The shell is a pool cleaner's visible upper body. Datum: robot centre on the floor; x forward, y left, z up; mm.

- Chassis: four bosses, (±149.5, ±100), tops z 188; end walls, inner faces x ±142.3, equally high.
- Rollers: Ø100 at x ±151, z 50, |y| up to 150; keep open.
- Baskets: lift out through x ±140, y ±153.
- Lids: 142 × 340 each, top z 225 in the middle; rests at (±150, ±50, 201.5). Their hinged edges dip through the deck within x ±25, y ±170; their latch tabs, 26 wide at x ±155, reach down through it to z 190, where the buttons hook them.
- Bridge between the lids: screws (±42, ±148.5), seats z 202.5.
- Latch buttons: 40 × 35 at x ±170, z 172, sliding 3.5 inward; spring seats screw up at (±149.5, ±21), z 183.
- Handle pivots: Ø10.5 at z 181. The right one swivels 5°; the left one also slides ±32 along x.
- Charging cap: Ø16, left, x 21, z 109.
- Side plates: top edges, |y| 156 to 163.5, z 205 within x ±58, need holding.
- Handle pushes with 100 N at its stops.
- Sun, pool water; no trapped air.
- 20,000 yearly.

Sun rules out plain ABS, so the shell is ASA, 2.8 mm thick at the sides and 2.5 mm in the deck. Its sides lean inward toward the top, which gives the mould its draft and the robot its look.

The deck lies 6.5 mm under the lids' top, and the shut lids rest on four low pads on it. A collar round the basket opening stiffens the cut-out deck. With four short ribs outside it, it also holds the side plates' top edges, with about 0.5 mm of play on each side.

Wide arches clear both rollers. On the right a 13 mm hole leaves the pivot room to swivel. On the left it travels 64 mm and is 10.5 mm thick, so the slot is 80 × 11 mm. A 19 mm hole clears the charging cap.

Collars behind the button holes guide the buttons. A 7.5 mm hole high on each side lets the air out. Four slides form the button and side openings; the rest draws vertically.

CAD program (build123d, mm):

```python
"""Shell."""

import math
from build123d import *

BOTH = (1, -1)
WALL = 2.5
DRAFT = 1.0
FINE = 0.6  # draft of ribs and deep boxes
LEAST = 0.5  # draft of bores and journals
BOSS_D, PILOT_D, CLEAR_D, HEAD_D = 7.5, 2.7, 3.9, 7.6  # for ST3.5 tapping screws
SMALL_BOSS_D = 6.2
SMALL_PILOT_D = 2.2
SHELL_WALL = 2.8
SHELL_Z = 84  # lower edge
SHELL_ROWS = [  # height, half length, half width, bow of the ends, bow of the sides, corner radius
    (80, 176, 197.5, 4.5, 6, 42),
    (152, 171.5, 189.5, 6, 5, 36),
    (224, 162, 174.5, 7.5, 2, 28)]
CROWN_Z = 225  # top of the lids
CROWN_X, CROWN_DROP = 165, 22  # fall of the crown toward the ends
CROWN_Y, CROWN_CORNER_DROP = 170, 28  # and toward the corners
DECK_DROP = 6.5  # the shell's deck lies this far under the lids' top
ARCH_Y, ARCH_Z, ARCH_R = 151, 132, 20  # opening over the rollers
CHANNEL_X, CHANNEL_Y = 26, 171  # gap in the deck for the hinges
AIR_HOLE_Z, AIR_HOLE_D = 208, 7.5  # lets the air out of the shell
SLOT_LENGTH, SLOT_HEIGHT = 80, 11  # trim slot on the left
PORT_X, PORT_Z, PORT_D = 21, 109, 19  # charging port on the left
OPENING_X, OPENING_Y = 140, 153.6  # over the baskets; its collar shuts against chassis and side plates
COLLAR_Z = 185  # foot of the collar round the opening
DECK_SCREW = (149.5, 100)
LID_PAD = (150, 50, 201.5)  # where a shut lid rests
BUTTON_W, BUTTON_H = 40, 35
BUTTON_Z = 172
BUTTON_SEAT_X = 164
TAB_X = 155
TAB_W = 26
SPRING_SEAT_TOP = 183
SPRING_SEAT_SCREW = (149.5, 21)
BRIDGE_Z = 205
BRIDGE_SCREW = (42, 148.5)  # under the lids
PIVOT_Z = 181
NOSE_D = 10.5
PLATE_Y, PLATE_RIM = 156, 7.5
CHASSIS_TOP = 188
X, Y, Z = Vector(1, 0, 0), Vector(0, 1, 0), Vector(0, 0, 1)
CUT = Mode.SUBTRACT


def tan(degrees):
    return math.tan(math.radians(degrees))


def four(x, y):
    return [(i * x, j * y) for i in BOTH for j in BOTH]


def box(x0, x1, y0, y1, z0, z1):
    return Solid.make_box(abs(x1 - x0), abs(y1 - y0), abs(z1 - z0), Plane((min(x0, x1), min(y0, y1), min(z0, z1))))


def pin(at, d, length, draft=0.0, way=Z):
    """A boss or hole of diameter d at its foot, which narrows by the draft."""
    plane = Plane(at, z_dir=way)
    return Solid.make_cone(d / 2, d / 2 - length * tan(draft), length, plane) if draft else Solid.make_cylinder(d / 2, length, plane)


def pad(at, width, depth, length, draft=0.0, r=0.0, way=Z, across=X):
    """A rib, block or pocket, width along 'across', which narrows from its foot by the draft."""
    face = Face.make_rect(width, depth)
    face = Plane(at, x_dir=across, z_dir=way) * (face.fillet_2d(r, face.vertices()) if r else face)
    return Solid.extrude_taper(face, way * length, draft) if draft else Solid.extrude(face, way * length)


def around(shape, count, start=0.0):
    return [shape.rotate(Axis.Z, start + 360 * k / count) for k in range(count)]


def under(height, xs, ys, depth=200):
    """All that lies under the crowned face z = height(x, y)."""
    poles = lambda a, m, b: [a, 2 * m - (a + b) / 2, b]
    rows = [poles(*(Vector(x, y, height(x, y)) for y in (ys[0], sum(ys) / 2, ys[1]))) for x in (xs[0], sum(xs) / 2, xs[1])]
    return Solid.extrude(Face.make_bezier_surface([poles(*column) for column in zip(*rows)]), -Z * depth)


def crown_height(x, y):
    return CROWN_Z - (CROWN_DROP + (CROWN_CORNER_DROP - CROWN_DROP) * (y / CROWN_Y) ** 2) * (x / CROWN_X) ** 2


def crown(drop):
    return under(lambda x, y: crown_height(x, y) - drop, (-205, 205), (-215, 215))


def plan(z, length, width, end_bow, side_bow, r):
    """A plan of four bowed sides and four round corners."""
    x, y = length - end_bow, width - side_bow
    ring = [(x, -y), (length, 0), (x, y), (0, width), (-x, y), (-length, 0), (-x, -y), (0, -width), (x, -y)]
    face = Face(Wire([Edge.make_three_point_arc(*((*p, z) for p in ring[k:k + 3])) for k in (0, 2, 4, 6)]))
    return face.fillet_2d(r, face.vertices())


def shell_body(inset):
    return Solid.make_loft([plan(z, a - inset, b - inset, i, j, r - inset).outer_wire() for z, a, b, i, j, r in SHELL_ROWS])


def arch(grow=0.0):
    """The opening over both rollers."""
    y, z = ARCH_Y + grow, ARCH_Z + grow
    with BuildSketch() as outline:
        half = [(y + 14, SHELL_Z - 10), (y + 14, SHELL_Z - 0.4 + 2 * grow), (y + 2, SHELL_Z + 0.3 + 2 * grow), (y, z)]
        Polygon(*half, *[(-u, v) for u, v in half[::-1]], align=None)
        fillet(outline.vertices().group_by(Axis.Y)[2], 7)
        fillet(outline.vertices().group_by(Axis.Y)[-1], ARCH_R)
    return Solid.extrude(Plane.YZ.offset(-230) * outline.face(), X * 460)


def button_outline(x, grow=0.0):
    return Plane.YZ.offset(x) * Pos(0, BUTTON_Z) * plan(0, BUTTON_W / 2 + grow, BUTTON_H / 2 + grow, 2.2, 2.2, 9 + grow)


def button_hole():
    return Solid.extrude(button_outline(BUTTON_SEAT_X - 3, 0.3), X * 50)


def button_guide():
    """A collar behind the button's hole, which runs up into the deck."""
    top = BUTTON_Z + BUTTON_H / 2 + 10
    collar = pad((BUTTON_SEAT_X + 3.8, 0, top), 8, BUTTON_W + 6.6, BUTTON_H + 12.6, LEAST, way=-Z)
    return collar.fillet(12, collar.edges().group_by(Axis.Z)[0].filter_by(Axis.X))


def shell_side_holes(s):
    """Air hole; on the right the pivot's hole, on the left the trim slot and the charging port."""
    holes = [pin((0, s * CHANNEL_Y, AIR_HOLE_Z), AIR_HOLE_D, 60, -FINE, s * Y)]
    if s < 0:
        return holes + [pin((0, -174, PIVOT_Z), NOSE_D + 2.5, 60, way=-Y)]
    return holes + [pad((0, 174, PIVOT_Z), SLOT_LENGTH, SLOT_HEIGHT, 60, r=SLOT_HEIGHT / 2 - 0.5, way=Y), pin((PORT_X, 184, PORT_Z), PORT_D, 50, way=Y)]


def basket_opening(depth):
    return pad((0, 0, CROWN_Z), 2 * OPENING_X + 0.8, 2 * OPENING_Y + 0.8, depth, FINE, 4, -Z)


x, y = DECK_SCREW
with BuildPart() as shell:
    add(shell_body(0) & crown(DECK_DROP))
    fillet([e for e in shell.edges() if e.bounding_box().min.Z > ARCH_Z], 2.5)
    add(shell_body(SHELL_WALL) & crown(DECK_DROP + WALL), mode=CUT)
    split(bisect_by=Plane.XY.offset(SHELL_Z))
    add(arch(), mode=CUT)
    # collar round the basket wells, screw bosses, button seats and ribs that hold the side plates against the collar
    inside = [pad((0, 0, CROWN_Z), 2 * OPENING_X + 4.4, 2 * OPENING_Y + 4.4, CROWN_Z - COLLAR_Z, FINE, 6, -Z) - pad((0, 0, COLLAR_Z), 2 * CHANNEL_X + 0.8,
        400, 45, LEAST)]
    inside += [pin((*p, CHASSIS_TOP), 10.5, 14, -DRAFT) for p in four(x, y)]
    inside += [pin((*p, SPRING_SEAT_TOP), SMALL_BOSS_D - 0.3, 20, -FINE) for p in four(*SPRING_SEAT_SCREW)]
    inside += around(button_guide(), 2)
    inside += [pad((*p, CROWN_Z), 24, 2.2, CROWN_Z - BRIDGE_Z + 6, LEAST, way=-Z) for p in four(BRIDGE_SCREW[0], PLATE_Y + PLATE_RIM + 1.4)]
    within = shell_body(1.4) & crown(DECK_DROP + 1.2)
    add([solid & within for part in inside for solid in part.solids()])
    add([pin((*p, LID_PAD[2]), 7, 4, -3, -Z) & box(-200, 200, -99, 99, crown_height(*p) - DECK_DROP - 1.5, 300) for p in four(*LID_PAD[:2])])
    add(basket_opening(44), mode=CUT)
    add(box(-CHANNEL_X, CHANNEL_X, -CHANNEL_Y, CHANNEL_Y, COLLAR_Z, 230), mode=CUT)
    add([box(s * (OPENING_X + 4), s * (TAB_X + 4.2), -TAB_W / 2 - 2, TAB_W / 2 + 2, COLLAR_Z - 1, 230) for s in BOTH], mode=CUT)
    for u, v in four(*BRIDGE_SCREW):  # bosses for the bridge
        height = BRIDGE_Z - WALL - COLLAR_Z
        add([pin((u, v, COLLAR_Z), BOSS_D + 0.3, height, FINE), pad((u, v + math.copysign(3, v), COLLAR_Z), 3.4, 6.4, height, FINE)])
        add(pin((u, v, BRIDGE_Z - WALL), PILOT_D + 0.1, height, LEAST, -Z), mode=CUT)
    add([pin((*p, CHASSIS_TOP - 1), CLEAR_D, 9) for p in four(x, y)] + [pin((*p, CHASSIS_TOP + WALL), HEAD_D - 0.4, 12, -DRAFT) for p in four(x, y)],
        mode=CUT)
    add([pin((*p, SPRING_SEAT_TOP), SMALL_PILOT_D + 0.1, 13, LEAST) for p in four(*SPRING_SEAT_SCREW)], mode=CUT)
    add(around(button_hole(), 2), mode=CUT)
    add(shell_side_holes(1) + shell_side_holes(-1), mode=CUT)

result = shell.part
```
